- Closes the cut tube ends of a doll stroller, so that no child's finger meets a raw edge.
- Tube: 11 mm outside, 9.8 mm bore, steel, powder coated.
- Datum: the cut end. A cross hole for a rivet begins 4.35 mm inside it.
- Pushed in by hand or with a light press, in any rotation, and never taken out.
- A child will pick at it, so it must offer no hold.
- Neighbouring pieces swing close by: it may stand no more than 1.5 mm out of the tube, and no wider than the tube.
- 20 per stroller, 2,000,000 a year. It must cost next to nothing.

At two million a year this must be a tiny moulding that needs no lining up. It is a round PP cap with a hollow skirt. The skirt goes 4 mm deep and so stops 0.35 mm short of the rivet hole.

The head is exactly as wide as the tube, 11 mm, and domes up to 1.2 mm, so there is no rim for a fingernail to pull on. It carries a shallow star.

Under the head a short neck of 9.86 mm centres the plug in the 9.8 mm bore. Below it the skirt is 9.5 mm across, with two barbs of 10.2 mm. The bore squeezes these by 0.4 mm, about 4%, and the 1.2 mm wall can give because the skirt is hollow. Their steep sides face the head and resist pulling out; their sloped sides lead in.

It is moulded along its axis and parted under the head, with two splits for the barbs.

The model, in CadQuery:

```python
"""Plug. It goes in any way round and stops short of the rivet. Two barbs on its thin skirt spring into the bore; the flush head gives no hold to pull by."""

import math

import cadquery as cq

TUBE, TUBE_WALL = 11, 0.6
TUBE_R = TUBE / 2
PLUG_HEAD, PLUG_DEEP, PLUG_WALL, PLUG_SKIRT, PLUG_BARB = 1.2, 4, 1.2, 9.5, 10.2


def plug_hollow():
    top = PLUG_SKIRT / 2 - PLUG_WALL
    mouth = top + PLUG_DEEP * math.tan(math.radians(1))
    cone = cq.Solid.makeCone(top, mouth, PLUG_DEEP, cq.Vector(0, 0, -0.4), cq.Vector(0, 0, -1))
    return cq.Workplane(obj=cone)


r, barb, neck = PLUG_SKIRT / 2, PLUG_BARB / 2, TUBE_R - TUBE_WALL + 0.03
barbs = [p for z in (-1.2, -2.6) for p in ((r, z), (barb, z), (barb, z - 0.4), (r, z - 1.2))]

profile = cq.Workplane("XZ").moveTo(TUBE_R, 0.3)
for x, z in [(TUBE_R, 0), (neck, 0), (neck, -0.8), *barbs, (r - 0.1, -PLUG_DEEP), (0, -PLUG_DEEP), (0, PLUG_HEAD), (3.5, PLUG_HEAD)]:
    profile = profile.lineTo(x, z)
body = (
    profile.tangentArcPoint((TUBE_R, 0.3), relative=False)
    .close()
    .revolve(360, (0, 0, 0), (0, 1, 0))
)

star = (
    cq.Sketch()
    .regularPolygon(1.3, 3, 90)
    .parray(1.5, 0, 360, 3)
    .rect(3, 1)
    .reset()
    .clean()
)
recess = cq.Workplane("XY", origin=(0, 0, PLUG_HEAD)).placeSketch(star).extrude(-0.5)

result = body.cut(recess).cut(plug_hollow())
```
